The right corner of a robot's soft mouth is moved by two motor cranks. The part wanted joins them to the skin. Two a year.

Datum: the tail pivot, on the lower crank's outer face. All positions lie in planes parallel to that face.
- Tail: a 3 mm shoulder screw, 4 mm long, on which the part turns.
- Knee, 17.1 mm forward and 5.5 mm up: an M2 shoulder screw for a flat link. The link's round eye, 3.1 mm in radius, runs on the part's outer side, from 4 mm off the datum face.
- Skin, 25.4 mm forward and 5 mm up: a plug 7 mm in diameter and 3.5 mm long points inward at the part. It holds a 5 × 2 mm magnet, and the magnets meet 3.25 mm off the datum face.
- A broad smile pulls the plug sideways with 7 N, as much as the magnets hold.
- The plug must pull out by hand.

The sideways pull equals what the magnets hold, so they can't be trusted with it. I let the plug sink into a round socket, 3.5 mm deep, whose wall takes the 7 N. The magnet in its floor only keeps the plug from backing out.

The rest is a flat arm, 3.5 mm thick, which leaves 0.25 mm at each side on the 4 mm shoulder. It bends from the tail through the knee to the socket. I print it in PA12 powder and ream the tail. The knee gets a short brass M2 insert, as nylon threads would wear there.

The socket's boss is 9.2 mm across with a 7.2 mm bore. A larger boss would soon meet the link: the centres are 8.3 mm apart, and 4.6 + 3.1 mm leaves 0.6 mm.

At the knee, 7 N on an 8.3 mm arm gives 58 N mm. Across the bored section of 6.4 × 3.5 mm that is about 3 MPa.

The part in build123d (millimetres):

```python
"""Right corner holder.

The origin is not the brief's datum: the tail pivot on the crank's face lies at x = -59, y = -29.6, z = 294.
Outward is -x, forward is -y and up is +z. The part is drawn as a left one, and mirrored at the end.
"""

import math
from collections import namedtuple
from build123d import *

LONG_HORN = 14
LINK_PLAY = 0.25  # at each side of a link
PIVOT_INSERT_D = 3
PIVOT_D = 3
CORNER_SHOULDER = 4
PRINT_PLAY = 0.3
END_PLAY = 0.2
MAGNET_D = 5
MAGNET_H = 2
CORNER_X = 59  # face of the lower horn; the upper one lies a holder's thickness further out
Crank = namedtuple("Crank", "axis horn link pin way")
DOWN = (0, -1)
AHEAD = (-1, 0)
CORNER_LIFT = Crank((-30, 322), LONG_HORN, 22, (-46.7, 299.5), AHEAD)
CORNER_PULL = Crank((-30, 308), LONG_HORN, 18, CORNER_LIFT.pin, DOWN)
CORNER_FACE = (CORNER_X + LINK_PLAY + 1 + MAGNET_H, -55, 299)
PLUG_D = 7
PLUG_DEEP = 3.5
PLUG_BOSS = 9.2


def rod(start, end, d):
    start, end = Vector(start), Vector(end)
    return Solid.make_cylinder(d / 2, (end - start).length, Plane(start, z_dir=end - start))


def across(xs, at, d):
    """A cylinder along x through the point (y, z)."""
    return rod((xs[0], *at), (xs[1], *at), d)


def slab(xs, outline):
    """A plate across x with an outline of points (y, z)."""
    return Solid.extrude(Face(Wire.make_polygon([(xs[0], *p) for p in outline])), (xs[1] - xs[0], 0, 0))


def web(xs, radius, *path):
    """A flat bar across x along a path of points (y, z), with a round boss at each."""
    bars = [across(xs, p, 2 * radius) for p in path]
    for a, b in zip(path, path[1:]):
        y, z = (0.9 * radius * v / math.dist(a, b) for v in (a[1] - b[1], b[0] - a[0]))
        bars.append(slab(xs, [(p[0] + s * y, p[1] + s * z) for p, s in ((a, 1), (b, 1), (b, -1), (a, -1))]))
    return bars


def seat(mouth, way, d, deep, lead=0.4):
    """A blind bore with a lead-in chamfer."""
    cone = Solid.make_cone(d / 2 + lead, d / 2, lead, Plane(mouth, z_dir=way))
    return [rod(mouth, Vector(mouth) + Vector(way) * deep, d), cone]


def magnet_pocket(face, way=(0, 1, 0)):
    """The pocket behind a magnet's face, and the socket before it."""
    return rod(Vector(face) - Vector(way) * MAGNET_H, Vector(face) + Vector(way) * MAGNET_H, MAGNET_D + PRINT_PLAY)


def cut(shapes):
    add(shapes, mode=Mode.SUBTRACT)


def horn_tip(crank, skew=0):
    """Where horn and link meet; skew is how far the link's ends lie apart across x."""
    (y, z), span = crank.axis, math.dist(crank.axis, crank.pin)
    toward = math.atan2(crank.pin[1] - z, crank.pin[0] - y)
    spread = math.acos((crank.horn**2 + span**2 - crank.link**2 + skew**2) / (2 * crank.horn * span))
    turn = max(toward + spread, toward - spread, key=lambda a: math.cos(a) * crank.way[0] + math.sin(a) * crank.way[1])
    return y + crank.horn * math.cos(turn), z + crank.horn * math.sin(turn)


def tail_lane(face, shoulder):
    """From where to where across x a holder's tail rides on its horn."""
    return face + LINK_PLAY, face + shoulder - LINK_PLAY


side = -1

tail, knee, (floor, *socket) = horn_tip(CORNER_PULL), CORNER_LIFT.pin, CORNER_FACE
lane = tail_lane(CORNER_X, CORNER_SHOULDER)
with BuildPart() as holder:
    add([*web(lane, 3.2, tail, knee, socket), across((lane[0], floor + PLUG_DEEP), socket, PLUG_BOSS)])
    cut([across(lane, tail, PIVOT_D), across(lane, knee, PIVOT_INSERT_D), magnet_pocket(CORNER_FACE, (1, 0, 0))])
    cut(seat((floor + PLUG_DEEP, *socket), (-1, 0, 0), PLUG_D + END_PLAY, PLUG_DEEP, 0.3))
    if side < 0:
        mirror(about=Plane.YZ, mode=Mode.REPLACE)

result = holder.part
```
